Joins a lift-rotor boom to the main spar inside a drone's wing. The datum is the boom's axis, at the crossing.
- The boom is a 25 mm tube that runs fore and aft. A cap clamps it from below with four M3 screws, 15.6 mm to each side and 6 mm ahead and behind.
- The spar is a 28 mm tube at right angles to the boom, with its axis 30.5 mm above.
- A metal rib is bonded on inboard, its face 18.65 mm from the datum.
- Loads: 640 N upward when the front rotor pulls alone, 260 N downward when the rear one does.
- The boom must come off for repair; the spar joint stays for life.
- 240 a year, outdoors.

Two bores at right angles must hold their distance, and the M3 threads are used again at each repair. That points to metal: the saddle is milled from 6061-T6 bar in three set-ups and anodised.

The eye for the spar is bored 28.1 mm, for a thin glue line, with a wall of 3.45 mm round it. Below, a half-round cradle takes the boom. It ends 0.5 mm above the boom's axis, so the cap grips the tube before the faces meet. Between cradle and eye 3.95 mm of metal is left.

The block is 37 mm long on the spar. This gives room for the screws beside the boom and puts its inboard face one glue line from the rib. Along the boom the foot is only 20 mm. An 8 mm radius leads it into the wider eye. A downward pull of 260 N puts just 65 N on each screw.

CAD program (CadQuery, mm):

```python
"""Main saddle."""

import math
import cadquery as cq

ROOT_SPAR = (28, 1.5, 0, 560)
BOOM_DROP = 30.5
TUBE_D = 25
CAP = 20
CAP_HALF = 18.5
CAP_SCREWS = (15.6, 6)
SPLIT = 0.5
BLIND = 8

SADDLE_EYE = (BOOM_DROP, ROOT_SPAR[0] + 0.1, 17.5)  # height, bore, outer radius


def saddle(rise, eye, radius):
    foot = CAP / 2
    lean = math.atan2(rise - 12, -foot) - math.asin(radius / math.hypot(foot, rise - 12)) - math.pi / 2  # of the flank that runs into the eye
    flank = (radius * math.cos(lean), rise + radius * math.sin(lean))
    block = (
        cq.Workplane("YZ")
        .moveTo(-flank[0], flank[1])
        .lineTo(-foot, 12)
        .lineTo(-foot, SPLIT)
        .lineTo(foot, SPLIT)
        .lineTo(foot, 12)
        .lineTo(*flank)
        .threePointArc((0, rise + radius), (-flank[0], flank[1]))
        .close()
        .extrude(CAP_HALF, both=True)
    )
    if radius > foot:
        block = block.edges("|X").filter(lambda e: abs(e.Center().z - 12) < 0.01).fillet(8)

    bore = cq.Workplane("YZ").center(0, rise).circle(eye / 2).extrude(CAP_HALF + 1, both=True)
    cradle = cq.Workplane("XZ").circle(TUBE_D / 2).extrude(30, both=True)
    cap_threads = (
        cq.Workplane("XY", origin=(0, 0, SPLIT - 1))
        .rarray(2 * CAP_SCREWS[0], 2 * CAP_SCREWS[1], 2, 2)
        .circle(3 / 2)
        .extrude(BLIND + 1)
    )
    return block.cut(bore).cut(cradle).cut(cap_threads)


result = saddle(*SADDLE_EYE)
```
